An engine's controller box, 194 x 168 mm outside with 10 mm corners and 50 mm high, stands on an aluminium floor plate, and this piece is the rear half of its wall, meeting the front half midway along both sides. Seen from outside, from the middle of the rear face at floor level, a 38 mm square fan sits close inside, centred 61 mm to the left and 19 mm up, and needs its air through the wall; three 3 mm leads leave through a rubber grommet made for a 12 mm hole, 40 mm to the right and 30 mm up. The posts inside carry the lid's load, the set shakes with a two-stroke engine, and 150 are needed a year.

Half a box wall is a U: 194 mm across the back, with two sides 84 mm deep. One strip of 1.52 mm 5052-H32, 50 mm high, gives it with two bends, and no corner needs a weld. The alloy bends and welds well, so the ends can be joined to the front half and the lower edge stitched to the floor.

The bends use a radius punch, 8.48 mm inside, to give the 10 mm outer corners.

Air enters through five upright slots, 34 x 5 mm at 8 mm pitch, in front of the fan. They sit 2 mm above its centre, which leaves 4 mm of metal below them. Together they open about 820 mm², roughly the area that a fan this size sweeps, and each is narrow enough to keep fingers out. A 12 mm hole takes the grommet. All openings are laser-cut in the flat. The piece is anodised after welding.

CAD program (CadQuery, mm):

```python
"""Box back. Its outer face lies at y = -84 and looks to -y; x = 0 is its middle, and z = 0 is the floor."""

import cadquery as cq

SHEET_T = 1.52
BOX, BOX_R, BOX_H = (194, 168), 10, 50
RECTIFIER_FAN = (38, 26)
RECTIFIER_FAN_X = 61
BOX_VENTS = (5, 8, 34, 5)
BOX_GROMMET_AT = (40, 30)


def box_wall():
    x, y = BOX[0] / 2, BOX[1] / 2
    outer = (
        cq.Workplane("XY")
        .center(0, -y / 2)
        .rect(2 * x, y)
        .extrude(BOX_H)
        .edges("|Z and <Y")
        .fillet(BOX_R)
    )
    inner = (
        cq.Workplane("XY")
        .center(0, (SHEET_T - y) / 2)
        .rect(2 * (x - SHEET_T), y - SHEET_T)
        .extrude(BOX_H)
        .edges("|Z and <Y")
        .fillet(BOX_R - SHEET_T)
    )
    return outer.cut(inner)


def make_box_back():
    back = cq.Workplane("XZ", origin=(0, -BOX[1] / 2, 0))
    vents = (  # the rectifier's fan draws through these
        back.center(-RECTIFIER_FAN_X, RECTIFIER_FAN[0] / 2 + 2)
        .rarray(BOX_VENTS[1], 1, BOX_VENTS[0], 1)
        .slot2D(*BOX_VENTS[2:], angle=90)
        .extrude(-SHEET_T)
    )
    grommet = (  # the leads of pump and fans
        cq.Workplane("XZ", origin=(0, -BOX[1] / 2, 0))
        .center(*BOX_GROMMET_AT)
        .circle(6)
        .extrude(-SHEET_T)
    )
    return box_wall().cut(vents).cut(grommet)


result = make_box_back()
```
